One landing skid runs down each side of a spraying drone; both are the same part, 2,400 a year. Datum: ground under the aircraft's middle; x aft, y outboard, z up.

- Two leg sockets, bore 25.5 mm, 38 mm deep, with mouths at (±216, 165, 312). Going down, their axes spread 89 mm in x and 51 in y for every 161 of drop. An M4 screw enters each from outboard, 13 mm inside.
- Rubber feet, 46 mm outside and 70 long, for a 25.4 mm tube: centred at x = −206 and 223, y = 245.
- Crossbar clamps at (±112, 239, 53), on a run along (80, 12, −60) at the rear and mirrored in front.
- A compass lead, whose plug needs a 7 mm hole, enters the right skid's front leg 18 mm below its socket. The left skid is the same part turned half round.
- Landing: 540 N up at each foot.

Sockets, feet and clamps all grip round tube, so one continuous 25.4 mm tube can form both legs and the runner, without welds. The worst lever is from the front foot to its knee: about 103 mm, or 55 N m. With a 1.5 mm wall the section modulus is 636 mm³, so stress stays under 90 MPa. That leaves a good margin in 6061-T6.

T6 tube would crack easily in these bends. It is therefore bent in the softer T4 temper over a mandrel, at 51 mm radius or twice its diameter, and aged to T6 afterwards.

Between the feet the runner climbs to 83 mm. That lifts the crossbars to 53 mm; on a straight runner they would lie at 23 mm, among stones and stubble.

The compass hole is in the leg's fore side. Just below the socket the leg bends mainly sideways, so the hole lies near the neutral axis. On the left skid the same hole comes to the rear leg, where no lead fills it. It faces partly upward, and if left open would let spray and wash water into the runner, which has no drain. A soft rubber plug for a 7 mm hole in a 1.5 mm wall therefore closes it; it is pushed in after powder coating, as the oven would spoil it.

Powder coat protects the tube outside. A coat of 0.06 to 0.1 mm adds 0.12 to 0.2 mm to the diameter, more than the sockets' 0.1 mm of play, so the top 38 mm of each leg is masked.

CAD program (build123d, mm):

```python
"""Skid."""

import math
from build123d import *

SKID_D, SKID_WALL, SKID_BEND = 25.4, 1.5, 51
FOOT_D = 46
SKID_Y, SKID_Z = 245, FOOT_D / 2
HUMP, RISE, HEEL, KNEE, LEG_MOUTH = (72, 233, 83), (152, SKID_Y, SKID_Z), (305, SKID_Y, SKID_Z), (305, 216, 151), (216, 165, 312)
LEG_DEPTH = 38
LEG_WAY = (Vector(LEG_MOUTH) - Vector(KNEE)).normalized()
SKID_HALF = [Vector(p) for p in (HUMP, RISE, HEEL, KNEE)] + [Vector(LEG_MOUTH) + LEG_WAY * LEG_DEPTH]
SKID_PATH = [Vector(-p.X, p.Y, p.Z) for p in SKID_HALF[::-1]] + SKID_HALF
LEG_SCREW_UP = 13
LEG_SCREW = Vector(LEG_MOUTH) + LEG_WAY * LEG_SCREW_UP
LEG_OUT = (Vector(0, 1, 0) - LEG_WAY * LEG_WAY.Y).normalized()
COMPASS_LEAD, COMPASS_HOLE = 31, 7              # the compass lead's hole: its distance down the leg from the leg's screw, and its diameter; on the left skid a rubber plug closes it
CUT = Mode.SUBTRACT
BOTH = (1, -1)


def tan(degrees):
    return math.tan(math.radians(degrees))


def several(things):
    return things if isinstance(things, list) else [things]


def pin(at, way, d, length, draft=0, mode=Mode.ADD):
    """Round bosses or holes from one place or a list of them; d holds at the start, and narrows by the draft."""
    planes = [Plane(Vector(p), z_dir=Vector(way)) for p in several(at)]
    add([Solid.make_cone(d / 2, d / 2 - length * tan(draft), length, p) if draft else Solid.make_cylinder(d / 2, length, p) for p in planes], mode=mode)


COMPASS_WAY, COMPASS_OUT = [Vector(-v.X, v.Y, v.Z) for v in (LEG_WAY, LEG_OUT)]
CARRIER = Plane((-LEG_SCREW.X, LEG_SCREW.Y, LEG_SCREW.Z), x_dir=COMPASS_WAY, z_dir=COMPASS_OUT)   # on the leg's axis: x runs up the leg, z along its screw, and y aft
COMPASS_PORT = Plane(CARRIER.origin - COMPASS_WAY * COMPASS_LEAD, x_dir=COMPASS_WAY, z_dir=-CARRIER.y_dir)

with BuildPart() as skid:
    with BuildLine() as path:
        FilletPolyline(*SKID_PATH, radius=SKID_BEND)
    with BuildSketch(Plane(SKID_PATH[0], z_dir=SKID_PATH[1] - SKID_PATH[0])):
        Circle(SKID_D / 2)
        Circle(SKID_D / 2 - SKID_WALL, mode=CUT)
    sweep(path=path.wire())
    pin(COMPASS_PORT.origin, COMPASS_PORT.z_dir, COMPASS_HOLE, SKID_D, mode=CUT)
    for end in BOTH:
        pin((end * LEG_SCREW.X, LEG_SCREW.Y, LEG_SCREW.Z), (end * LEG_OUT.X, LEG_OUT.Y, LEG_OUT.Z), 4.5, SKID_D, mode=CUT)

result = skid.part
```
